- One of two crossed cutting jaws that trim plastic sprues flush.
- Datum: the pivot axis, at mid-height of a 17.15 mm fork. The jaw swings 8.5 degrees.
- It turns on a 15.97 mm hardened journal below mid-height. The journal's 19 mm head, 1.3 mm thick, must not stand out below.
- The other jaw crosses above mid-height. Its edge runs from 36 to 60 mm ahead of the datum, on the centre plane; this edge must meet it, also after honing.
- The moulding's face rises 29 degrees forwards, from 8.5 mm below mid-height at 33.5 mm ahead.
- A 16 degree hollow cone presses the tail inwards with 1,290 N, 83 mm behind the datum and 6 mm off centre when shut. Its angle to the tail grows to 24.5 degrees when open.
- A 6.5 mm coil spring, 21 mm long when open, pushes the tails apart 26 mm behind the datum.
- Cutting load 2,790 N at the edge's root. 1,500 a year plus spares.

A keen edge and a tail under repeated bending ask for tool steel, here O1 at about 58 HRC. At this volume the long, cranked outline is drop forged, then milled, hardened and ground.

The head's underside follows the moulding at 29 degrees. Above it, a scooped hollow leaves a 45 degree bevel. Everything behind the edge stands back 0.6 mm, so honed edges still meet.

The upper half is cut away where the other jaw crosses. A raised pad, 24.5 mm across, is the ground thrust face. A cut at the tips twists this jaw, so a web of 6.5 mm radius fills its throat up to the lap's floor. The 16 mm bore has a 1.5 mm recess for the journal's head.

The tail's end is crowned to 30 mm radius, so it never meets the cone on a corner. The spring's pocket narrows at its floor to grip the coils. The worst stress, at the roots of lap and bevel, is estimated at 740 MPa, still to be tested.

The model, in build123d:

```python
"""Lower jaw."""

from math import cos, radians, sin, sqrt, tan
from build123d import *

LEAD = 0.5  # lead-in chamfers
HOLE_LEAD = 0.3
CONE_ANGLE = 16  # a side
JAW_T, JAW_OPEN = 17, 8.5
JAW_TIP, TIP_W, TIP_DROP, HEAD_W = -60, 13, 1, 19
NOSE_BLEND, WIDEST_X, BACK_X = (-45, 17.7), -30, -2
HUB_R, THROAT_R, CROTCH_R = 15.5, 2.2, 6.5
WEB_R = CROTCH_R  # a cut at the tips twists the lower jaw, so a wide web fills its throat up to the lap's floor
EDGE_ROOT, RELIEF = -36, 0.6  # all that lies behind the sharp edges stands back, so that honed edges still meet
HEEL_X, HEEL_R, RISE = -33.5, 10, 29  # the flush underside
BEVEL, BACK_BREAK = 45, 0.4  # the cutting edge, whose bevel runs out in the hollow's root radius, and the chamfer along the back
SHOULDER_X, CREST_X, CREST_ANGLE, NOTCH_R = -25, -44, 17, 3.2
SCOOP_D, SCOOP_AXIS, SCOOP_FLOOR, SCOOP_R = 29, 16.8, 1, 1  # above the underside, and along it from the heel
LAP_HEAD_R, LAP_HEAD_X, LAP_TAIL_R, LAP_ROOT = 16.8, -10.5, 20, 1
EASE_R, EASE_ROOT = 21, 3  # the cut twists the upper jaw, so its lap's wall lies clear of the throat, with a wide root: 600 MPa at 6 bar
PAD_D, PAD_H, LAP_PLAY = 24.5, 0.3, 0.02  # ground thrust face
HIP, WAIST = (9, -15.2), (17, -12.5)
TAIL_GAP, TAIL_END = 1.5, (89, -8)
TAIL_AXIS, TAIL_TAPER, CROWN_R, CROWN_END = -1, 12, 30, 30  # the tail's end is round about this y, and crowned between these angles
TOUCH_X, TOUCH_R = 83, 5  # where the cone bears on the shut tail
POCKET_X, POCKET_D, POCKET_Y = 26, 7, 10.5  # for the jaw spring, in line when the jaws are open
GRIP_D, GRIP_L = 6.3, 1.5  # the pocket's floor grips the spring's end coils, so that it stays in a loose blade set
HUB_BORE, HUB_RECESS, HUB_RECESS_DEPTH = 16, 19.5, 1.5  # lower jaw: runs on the rivet, under its head
SHANK_BORE, SINK_DEPTH = 13, 1.3  # upper jaw: holds the rivet
WEDGE = radians(CONE_ANGLE)
RELIEF_X = EDGE_ROOT + sqrt(CROTCH_R**2 - (CROTCH_R - RELIEF) ** 2)
EDGE_END = (HEEL_X - JAW_TIP) / cos(radians(RISE))
EDGE_PLANE = Plane((HEEL_X, 0, -JAW_T / 2), x_dir=(0, -1, 0), z_dir=(-cos(radians(RISE)), 0, sin(radians(RISE))))


def crown(angle, stock=0):
    """The (x, radius) at which the tail's crown leans by this angle."""
    lean, r = radians(angle), CROWN_R + stock
    return TOUCH_X - CROWN_R * sin(WEDGE) + r * sin(lean), TOUCH_R - CROWN_R * cos(WEDGE) + r * cos(lean)


UP, DOWN = (Align.CENTER, Align.CENTER, Align.MIN), (Align.CENTER, Align.CENTER, Align.MAX)


def corner_at(sketch, point):
    return sketch.vertices().sort_by_distance((*point, 0))[0]


def jaw_plan(throat_r=THROAT_R):
    """A jaw seen along the pivot."""
    throat = (-sqrt(HUB_R**2 - RELIEF**2), RELIEF)
    crotch = (sqrt(HUB_R**2 - TAIL_GAP**2), -TAIL_GAP)
    with BuildSketch() as plan:
        with BuildLine():
            Line(throat, (RELIEF_X, RELIEF))
            TangentArc((RELIEF_X, RELIEF), (EDGE_ROOT, 0), tangent=(-1, 0))
            Polyline((EDGE_ROOT, 0), (JAW_TIP, 0), (JAW_TIP, TIP_W))
            flank = Line((WIDEST_X, HEAD_W), NOSE_BLEND)
            TangentArc(NOSE_BLEND, (JAW_TIP, TIP_W), tangent=flank % 1)
            Line((WIDEST_X, HEAD_W), (BACK_X, HEAD_W))
            TangentArc((BACK_X, HEAD_W), crotch, tangent=(1, 0))
            Polyline(crotch, (TAIL_END[0], -TAIL_GAP), TAIL_END, WAIST, HIP, (0, -HUB_R))
            RadiusArc((0, -HUB_R), throat, HUB_R)
        make_face()
        fillet(corner_at(plan, throat), throat_r)
        for corner in (crotch, WAIST, HIP):
            fillet(corner_at(plan, corner), CROTCH_R)
    return plan.sketch


def lap_plan(head_r, root):
    """What is taken out of half the thickness, to let the other jaw cross."""
    reach = 2 * HEAD_W
    head_corner = (LAP_HEAD_X, sqrt(head_r**2 - LAP_HEAD_X**2))
    with BuildSketch() as lap:
        with BuildLine():
            Polyline((LAP_TAIL_R, 0), (LAP_TAIL_R, reach), (LAP_HEAD_X, reach), head_corner)
            RadiusArc(head_corner, (-head_r, 0), -head_r)
            Polyline((-head_r, 0), (-head_r, -LAP_TAIL_R), (0, -LAP_TAIL_R))
            RadiusArc((0, -LAP_TAIL_R), (LAP_TAIL_R, 0), -LAP_TAIL_R)
        make_face()
        fillet(corner_at(lap, head_corner), root)
    return lap.sketch


def jaw_lap(side, head_r, root):
    with BuildPart() as lap:
        extrude(Plane.XY.offset(-side * PAD_H) * lap_plan(head_r, root), amount=JAW_T, dir=(0, 0, side))
        fillet(lap.edges().group_by(Axis.Z)[0 if side > 0 else -1], root)
    return lap.part


def over_web():
    """What is taken out above the lower jaw's web, to let the upper jaw's head shut."""
    with BuildPart() as room:
        with Locations((-HUB_R, RELIEF, -PAD_H)):
            Box(2 * WEB_R, WEB_R, JAW_T, align=(Align.CENTER, Align.MAX, Align.MIN))
        fillet(room.edges().group_by(Axis.Z)[0].sort_by(Axis.Y)[-1], LAP_ROOT)
    return room.part


def jaw_notch():
    """Where the crest, falling to the rear, meets the shoulder, which stands square to the edge."""
    rise, crest = tan(radians(RISE)), tan(radians(CREST_ANGLE))
    drop = (SHOULDER_X - CREST_X) * crest / (1 + rise * crest)
    return SHOULDER_X - drop * rise, JAW_T / 2 - drop


def jaw_side():
    """A jaw seen from its side: flush underside, crest, notch and shoulder."""
    top, rise, notch = JAW_T / 2, tan(radians(RISE)), jaw_notch()
    with BuildSketch() as side:
        Polygon((HEEL_X, -top), (TAIL_END[0], -top), (TAIL_END[0], top), (SHOULDER_X, top), notch, (CREST_X, top),
                (JAW_TIP, top - TIP_DROP), (JAW_TIP, (HEEL_X - JAW_TIP) * rise - top), align=None)
        fillet(corner_at(side, notch), NOTCH_R)
        fillet(corner_at(side, (HEEL_X, -top)), HEEL_R)
    return side.sketch


def jaw_bore(lap_side):
    """The hole for the rivet as (radius, z), from below: a bearing with a recess in the lower jaw, a press fit with a countersink in the upper."""
    pad, face = LAP_PLAY / 2, JAW_T / 2
    if lap_side > 0:
        r, floor = HUB_BORE / 2, HUB_RECESS_DEPTH - face
        return [(HUB_RECESS / 2, -face), (HUB_RECESS / 2, floor), (r + LEAD, floor), (r, floor + LEAD), (r, -pad - HOLE_LEAD), (r + HOLE_LEAD, -pad)]
    r = SHANK_BORE / 2
    return [(r + LEAD, pad), (r, pad + LEAD), (r, face - SINK_DEPTH), (r + SINK_DEPTH, face)]


lap_side = 1

with BuildPart() as scoop:
    with Locations(EDGE_PLANE * Pos(0, SCOOP_AXIS, SCOOP_FLOOR)):
        Cylinder(SCOOP_D / 2, EDGE_END, align=UP)
    fillet(scoop.edges().filter_by(GeomType.CIRCLE).sort_by(Axis.X)[-1], SCOOP_R)
with BuildPart() as bevel:
    with BuildSketch(EDGE_PLANE.offset(SCOOP_FLOOR)):
        width = SCOOP_D / 4
        rise = tan(radians(BEVEL))
        Polygon((width, -width * rise), (width, width * rise), (-width, width * rise), align=None)
    extrude(amount=EDGE_END + SCOOP_R)
    fillet(bevel.faces().sort_by(Axis(EDGE_PLANE.origin, EDGE_PLANE.z_dir))[0].edges().sort_by(SortBy.LENGTH)[-1], SCOOP_R)
with BuildPart() as part:
    extrude(jaw_plan(WEB_R if lap_side > 0 else THROAT_R), amount=JAW_T / 2, both=True)
    extrude(Plane.XZ * jaw_side(), amount=2 * HEAD_W, both=True, mode=Mode.INTERSECT)
    back = [edge for edge in part.edges() if all(v.Y >= TIP_W - 0.01 and v.Z > jaw_notch()[1] for v in edge.vertices()) and edge.bounding_box().size.X > 0.1]
    chamfer(back, BACK_BREAK)
    with BuildSketch(Plane.XY.shift_origin((0, TAIL_AXIS, 0))):  # the tail's crowned end
        with BuildLine():
            start, end, front = crown(TAIL_TAPER), crown(CROWN_END), JAW_TIP - 1
            Polyline(end, (end[0], 0), (front, 0), (front, start[1] + (start[0] - front) * tan(radians(TAIL_TAPER))), start)
            RadiusArc(start, end, CROWN_R)
        make_face()
    revolve(axis=Axis((0, TAIL_AXIS, 0), (1, 0, 0)), mode=Mode.INTERSECT)
    add(scoop.part, mode=Mode.SUBTRACT)
    add(bevel.part, mode=Mode.SUBTRACT)
    add(jaw_lap(lap_side, LAP_HEAD_R, LAP_ROOT), mode=Mode.SUBTRACT)
    add(over_web() if lap_side > 0 else jaw_lap(lap_side, EASE_R, EASE_ROOT), mode=Mode.SUBTRACT)
    with BuildSketch(Plane.XY.offset(-lap_side * PAD_H)):
        Circle(PAD_D / 2)
    extrude(amount=lap_side * (PAD_H - LAP_PLAY / 2))
    with BuildSketch(Plane.XZ):  # for the rivet
        bore = jaw_bore(lap_side)
        Polygon((0, bore[0][1]), *bore, (0, bore[-1][1]), align=None)
    revolve(axis=Axis.Z, mode=Mode.SUBTRACT)
    with Locations(Rot(0, 0, JAW_OPEN) * Location((POCKET_X, 0, 0), (-90, 0, 0))):
        Cylinder(POCKET_D / 2, POCKET_Y - GRIP_L, align=DOWN, mode=Mode.SUBTRACT)
        Cylinder(GRIP_D / 2, POCKET_Y, align=DOWN, mode=Mode.SUBTRACT)

result = part.part
```
